Housing for a robot arm's joint drive, closed on the bench and joined to the next link at right angles. Zero is where the drive's axis meets the side port's axis.

- Drive unit, inserted from the output end: body 91.95 mm, flange 110 mm, seated 43 mm up the axis. Eight M4 screws on a 101 mm circle, one of them 15° from the port's direction, reach 10 mm below that seat.
- The turning neighbour's face is at 69 mm, with a 1 mm sliding ring against it.
- Rear cap: its lip, 107.8 mm across and 4 mm long, enters at −59 mm and carries an O-ring of 1.5 mm cord.
- Side port: the next link's spigot, 83.95 mm, enters 12 mm from a mouth at 86 mm. Eight M4 countersunk screws hold it radially, 6 mm in.
- Behind the drive's seat, cables need room, and so do the parts that stand on a 98 mm circuit board. The board itself lies under the cap, from −63.3 mm.

Peak torque is 150 N m, in either axis. Oil and cleaning outside. 600 a year.

A hollow T with three openings suits casting. At 600 a year I choose sand casting in A356: one core forms the whole inside, since it runs out through all three openings. Die casting would need costly tools with large slides.

The main barrel is 115 mm across, with cast walls of 4.5 mm. A ledge inside carries the drive. Its 92 mm bore centres the body, and the flange lies in a 110.3 mm bore above it. At 150 N m, each of the eight ledge screws takes 150 / 0.0505 / 8 = 371 N.

The port is 112 mm outside and bored 84 mm for the spigot. Its screws sit at the foot of wells, so that their cones bear close to the spigot and carry the torque without play, 446 N each about the port's axis. The drive's own torque bends the port instead: if the screws alone hold it, the worst one takes 150 × 0.924 / (4 × 0.042) = 825 N. That is 94 MPa on an M4's 8.78 mm², which it bears easily.

The tail has a 108 mm bore for the cap's lip and a step at its mouth, 2.2 mm deep, for the O-ring. The nose stops at 67.7 mm, which leaves the sliding ring 0.3 mm of play. A 2.5 mm fillet blends barrel and port.

The part in build123d (millimetres):

```python
"""Large shell."""

import math
from collections import namedtuple
from types import SimpleNamespace
from build123d import *

UP, DOWN, HEAD, FOOT, FAR, NEAR = (Vector(v) for v in ((0, 0, 1), (0, 0, -1), (1, 0, 0), (-1, 0, 0), (0, 1, 0), (0, -1, 0)))
STAND, HANG = (Align.CENTER, Align.CENTER, Align.MIN), (Align.CENTER, Align.CENTER, Align.MAX)
PITCH = {2: 0.4, 3: 0.5, 4: 0.7, 5: 0.8, 6: 1, 8: 1.25, 10: 1.5, 12: 1.75}
CLEARANCE = {2: 2.4, 3: 3.4, 4: 4.5, 5: 5.5, 6: 6.6, 8: 9}
SUNK = 0.25  # countersunk heads lie this far under the face
LEAD_IN = 0.4
SHELL_BLEND = 2.5
SHIM_T = 0.2
HALL_BOARD = 2.5
RELIEF_W = 1.3
DRAW_COLLAR = 5
DRAW_GAP = 0.3
CAP_LIP = 4
GLAND_DEPTH = 1.05
GLAND_W = 2.2
BOARD_T = 1.6
LONG_POST = 25
SHORT_POST = 10
SEAT_T = 4


def joint_sizes(**given):
    """A joint's sizes. z runs from the axis of the side port toward the output, x out of the port."""
    j = SimpleNamespace(**given)
    j.nose = j.seam - 1.3
    j.throat = j.spigot - 6
    j.clamp_top = j.seam - 2 - j.m
    j.roller_top = j.clamp_top - j.m
    j.roller_low = j.roller_top - j.roller_w
    j.cup_face = j.roller_low - j.m
    j.spline_top = j.cup_face - j.cup_depth
    j.bulkhead = j.spline_top - j.spline_w
    j.front_top = j.bulkhead - j.seal_w - 1
    j.rotor_top = j.front_top - j.ball_w - 2.5
    j.stack_top = j.rotor_top - 2
    j.rotor_low = j.stack_top - j.stack - 2
    j.rear_top = j.rotor_low - 1.5
    j.case_end = j.stack_top - j.stack - j.coil - HALL_BOARD - 2.3
    j.brake_top = j.case_end - SEAT_T
    j.brake_low = j.brake_top - j.brake_l
    j.shaft_end = j.brake_low - 5
    j.tube_end = j.shaft_end - 5
    j.board_top = j.brake_top - LONG_POST
    j.post_end = j.board_top - BOARD_T - SHORT_POST
    j.hub_d = j.ball_d - 1
    j.nose_d = j.ball_d - 3
    j.hub_face = j.cup_face + SHIM_T
    j.journal_end = j.roller_low + (DRAW_COLLAR + DRAW_GAP if j.bolted else 0.2 + RELIEF_W)
    j.well_floor = j.roller_low + 12
    j.spring_seat = j.rear_top - j.ball_w - j.spring_h
    j.shaft_nose = j.spline_top + 3.4
    j.groove_w = j.clip_t + 0.1
    j.peg_x = 3 * j.harness + 8.3
    return j


LARGE = joint_sizes(
    name="Large", d=115, seam=69, port=86, port_d=112, cap_d=121, cap_rim=-46, back=-82, cap_edge=8, trim_d=98, post_pcd=77, clock=-60,
    # the inside of the joint
    wall=4.5, tail=-59, tail_bore=108, room_d=102, room_z=0, spigot=84, socket=12, pocket=66, well=58, m=4, screws=8, radial_l=10,
    case_d=92, flange_d=110, clamp_pcd=101, ledge_top=43, ledge_low=31, clamp_l=30, motor_case_d=84,
    roller_d=60, roller_od=90, roller_w=13, roller_pitch=74.2, neck=70, lip_od=80, hub_m=41, bolted=True, roller_grams=(173, 127),
    gear=25, spline_d=85, spline_w=10, spline_pcd=75, spline_l=16, cup_d=63.5, cup_depth=22, boss_d=40, boss_t=5, boss_bore=20, boss_pcd=30, boss_l=16,
    spline_screws=12, gear_grams=(210, 84, 110), rated=67, peak=150, groove_d=21, clip_t=1.2, clip_b=2.8, clip_lug=4.2, clip_grams=1.5, shim_grams=1.3,
    ball="6805", ball_d=25, ball_od=37, ball_w=7, ball_split=28.8, seal_od=32, seal_w=4, tube_d=18, tube_bore=15,
    spring_bore=31, spring_t=0.4, spring_h=1.7, spring_free=3.8, spring_n=60, spring_grams=0.9,
    stator_d=70, stack=18, coil=5, rim=2, gap_d=51, rotor_bore=40, motor_nm=1.25, rpm=2400, amps=8, motor_grams=(161, 113, 112),
    brake_d=56, brake_l=14, brake_pcd=50, brake_m=3, brake_screw=20, brake_nm=1.5, brake_grams=(170, 25),
    lead_r=31, lead_hole=6, ring_d=38, board_d=98, board_hole=20, plug_r=41, plug_angle=30, harness=5, bus_pins=3, bus_amps=25, bridge_caps=(-14, 14), peg_y=(-3.85, 3.85), link_at=(0, -40))
Drilling = namedtuple("Drilling", "at along d depth thread thread_depth pitch sink ream counter", defaults=(0, 0, 0, 0, 0, None))


def polar(r, angle, z=0):
    return Vector(r * math.cos(math.radians(angle)), r * math.sin(math.radians(angle)), z)


def circle_of(pcd, count, z=0, start=0):
    return [polar(pcd / 2, start + 360 * k / count, z) for k in range(count)]


def tapped(points, along, m, depth, pitch=None):
    """Tapped holes, drilled three pitches deeper than the thread."""
    pitch = pitch or PITCH[m]
    return [Drilling(Vector(p), Vector(along), round(m - pitch + 0.01, 1), depth + 3 * pitch, m, depth, pitch) for p in points]


def well_d(m):
    return round(2.24 * m + 2 * SUNK, 1)


def drill(holes):
    """Cuts the holes, with their drill points, from the part being built."""
    cutters = []
    for h in holes:
        r = h.d / 2
        mouth = [(r, -0.5)]
        if h.thread:
            entry = [(h.sink / 2 + 0.5, -0.5), (h.thread / 2, (h.sink - h.thread) / 2)] if h.sink else [(h.thread / 2, -0.5)]
            mouth = [*entry, (h.thread / 2, h.thread_depth), (r, h.thread_depth)]
        elif h.counter:
            mouth = [(h.counter[0] / 2, -0.5), (h.counter[0] / 2, h.counter[1]), (r, h.counter[1] + (h.sink and h.sink / 2 - r))]
        elif h.sink:
            mouth = [(h.sink / 2 + 0.5, -0.5), (r, h.sink / 2 - r)]
        rim = Wire.make_polygon([(x, 0, z) for x, z in [(0, -0.5), *mouth, (r, h.depth), (0, h.depth + 0.6 * r)]])
        cutters.append(Plane(h.at, z_dir=h.along) * Solid.revolve(Face(rim), 360, Axis.Z))
    add(cutters, mode=Mode.SUBTRACT)


def radial(j):
    """The outward directions of the screws round a socket."""
    return circle_of(2, j.screws, start=180 / j.screws)


def port_plane(j):
    """The mouth of a shell's side port, z pointing in."""
    return Plane((j.port, 0, 0), x_dir=UP, z_dir=FOOT)


def socket_holes(j, mouth=Plane.XY):
    """Countersunk screws at the foot of wells: their cones seat next to the spigot, so they carry the joint in shear and without play."""
    wall, middle = (j.port_d - j.spigot) / 2, mouth.origin + mouth.z_dir * (j.socket / 2)
    ways = [mouth.x_dir * w.X + mouth.y_dir * w.Y for w in radial(j)]
    return [Drilling(middle + w * (j.port_d / 2), -w, CLEARANCE[j.m], wall + 1, sink=well_d(j.m), counter=(well_d(j.m), wall - j.m - SUNK)) for w in ways]


def ledge_holes(j):
    return tapped(circle_of(j.clamp_pcd, j.screws, j.ledge_top, j.clock), DOWN, j.m, j.ledge_top - j.clamp_top + j.clamp_l + 1.2)


def shell_room(j, past=0):
    """The cored inside of a shell, which may run on past its open ends."""
    with BuildPart() as room:
        with BuildSketch(Plane.YZ):
            with Locations((0, j.room_z)):
                Circle(j.room_d / 2)
        extrude(amount=j.port - j.socket - 4)
        with BuildSketch(Plane.YZ):
            Circle(j.throat / 2)
        extrude(amount=j.port + past)
        with Locations((0, 0, j.ledge_low)):
            Cylinder(j.d / 2, j.seam, align=STAND, mode=Mode.SUBTRACT)
            Cylinder(j.d / 2 - j.wall, j.ledge_low - j.tail + past, align=HANG, rotation=(0, 0, 180))
    return room.part


def shell_skin(j):
    with BuildPart() as skin:
        with Locations((0, 0, j.nose)):
            Cylinder(j.d / 2, j.nose - j.back, align=HANG, rotation=(0, 0, 180))
        with BuildSketch(Plane.YZ):
            Circle(j.port_d / 2)
        extrude(amount=j.port)
        fillet(skin.edges().filter_by(GeomType.BSPLINE), SHELL_BLEND)
        split(bisect_by=Plane.XY.offset(j.tail))
    return skin.part


j = LARGE

with BuildPart() as shell:
    add(shell_skin(j))
    add(shell_room(j, 1), mode=Mode.SUBTRACT)
    with Locations((0, 0, j.ledge_top)):  # the cartridge seats on this ledge
        Cylinder(j.flange_d / 2 + 0.15, j.seam, align=STAND, mode=Mode.SUBTRACT)
        Cylinder(j.case_d / 2, j.ledge_top - j.ledge_low + 1, align=HANG, mode=Mode.SUBTRACT)
        Cone(j.case_d / 2, j.case_d / 2 + LEAD_IN, LEAD_IN, align=HANG, mode=Mode.SUBTRACT)
    with Locations((0, 0, j.tail)):  # the cap's lip and its O-ring seat here
        gland = j.tail_bore / 2 + GLAND_DEPTH
        Cylinder(j.tail_bore / 2, CAP_LIP + 1, align=STAND, mode=Mode.SUBTRACT)
        Cylinder(gland, GLAND_W, align=STAND, mode=Mode.SUBTRACT)
        Cone(gland + LEAD_IN, gland, LEAD_IN, align=STAND, mode=Mode.SUBTRACT)
    with Locations(port_plane(j)):
        Cylinder(j.spigot / 2, j.socket, align=STAND, mode=Mode.SUBTRACT)
        Cone(j.spigot / 2 + LEAD_IN, j.spigot / 2, LEAD_IN, align=STAND, mode=Mode.SUBTRACT)
    drill(ledge_holes(j) + socket_holes(j, port_plane(j)))

result = shell.part
```
